- Presses a rubber bush onto a servo motor's casing, so that the cable in it is sealed and held.
- Datum: the casing's pad, z = 0, outward positive.
- Fixing: two M2 x 6 pan-head screws, heads 4 mm across, 17 mm apart; threads in the pad are 4.1 mm deep.
- On the pad lies a metal ring, 10.3 mm across and 1 mm thick, which must be held in place.
- Bush: 9.4 mm across and 8.5 mm high when free; it must be squeezed by 1 mm. A boot 7.8 mm across continues outward round the 6 mm cable.
- Room: 18 mm outward from the pad. Casing parts beside the pad lie at least 0.5 mm below it.
- Near 95 °C, water jets; flame-retardant.
- Made for both cables: 40,000 a year.

This is a small cap under steady pressure from the rubber, near a hot wall. Glass-filled, flame-retardant nylon is stiff enough, and a mould gives the stepped bore in one shot, with a single core from the foot.

The pocket is 9.6 mm across and 7.5 mm deep, which squeezes the 8.5 mm bush by the required 1 mm. A 10.4 mm recess at the foot takes the metal ring. The roof is 2.5 mm thick, with a 7.9 mm mouth that the boot passes and the bush's body does not.

Outside, the tower is 12.2 mm across and 10 mm high, with 1.3 mm of wall round the pocket. The base is a 22 x 10 mm plate, 2.5 mm thick, so the screws have 3.5 mm of thread and do not reach the bottom. Their heads clear the tower by 0.4 mm. Outside faces have 1° of draft.

The model, in FreeCAD:

```python
"""Cable outlet."""

from math import radians, tan

import FreeCAD as App
import Part
from FreeCAD import Vector

DRAFT = 1
M2_CLEAR = 2.2
OUTLET_L, OUTLET_W, OUTLET_T = 22, 10, 2.5
TOWER_D, TOWER_H = 12.2, 10
OUTLET_PITCH = 17
POCKET_D, POCKET_H = 9.6, 7.5
FOOT_H = 1
GLAND_RING_D = 10.3
BOOT_D = 7.8
UP = Vector(0, 0, 1)


def lean(height, angle=DRAFT):
    return height * tan(radians(angle))


def rounded_rectangle(length, width, radius, z):
    """Centred wire with rounded corners at height z."""
    x, y = length / 2, width / 2
    cx, cy = x - radius, y - radius
    return Part.Wire([
        Part.makeLine(Vector(-cx, -y, z), Vector(cx, -y, z)),
        Part.makeCircle(radius, Vector(cx, -cy, z), UP, 270, 360),
        Part.makeLine(Vector(x, -cy, z), Vector(x, cy, z)),
        Part.makeCircle(radius, Vector(cx, cy, z), UP, 0, 90),
        Part.makeLine(Vector(cx, y, z), Vector(-cx, y, z)),
        Part.makeCircle(radius, Vector(-cx, cy, z), UP, 90, 180),
        Part.makeLine(Vector(-x, cy, z), Vector(-x, -cy, z)),
        Part.makeCircle(radius, Vector(-cx, -cy, z), UP, 180, 270),
    ])


def section(*points):
    """Half section through the axis, from (radius, z) corners."""
    corners = [Vector(r, 0, z) for r, z in points]
    return Part.Face(Part.makePolygon(corners + corners[:1]))


mouth, seat = BOOT_D / 2 + 0.05, GLAND_RING_D / 2 + 0.05

inset = lean(OUTLET_T)
plate = Part.makeLoft([
    rounded_rectangle(OUTLET_L, OUTLET_W, 2.5, 0),
    rounded_rectangle(OUTLET_L - 2 * inset, OUTLET_W - 2 * inset, 2.5 - inset, OUTLET_T),
], True, True)

tower = Part.makeCone(TOWER_D / 2, TOWER_D / 2 - lean(TOWER_H), TOWER_H)
tower = tower.makeFillet(1, [e for e in tower.Edges if e.BoundBox.ZMin > TOWER_H - 0.01])

pocket = section((0, 0), (seat + lean(FOOT_H), 0), (seat, FOOT_H), (POCKET_D / 2, FOOT_H), (POCKET_D / 2 - lean(POCKET_H), POCKET_H),
                 (mouth, POCKET_H), (mouth - 0.05, TOWER_H), (0, TOWER_H)).revolve(Vector(0, 0, 0), UP, 360)

holes = [Part.makeCylinder(M2_CLEAR / 2, OUTLET_T + 2, Vector(x, 0, -1))
         for x in (-OUTLET_PITCH / 2, OUTLET_PITCH / 2)]

part = plate.fuse(tower).removeSplitter()
part = part.cut(pocket)
for hole in holes:
    part = part.cut(hole)

result = part.removeSplitter()
Part.show(result)
```
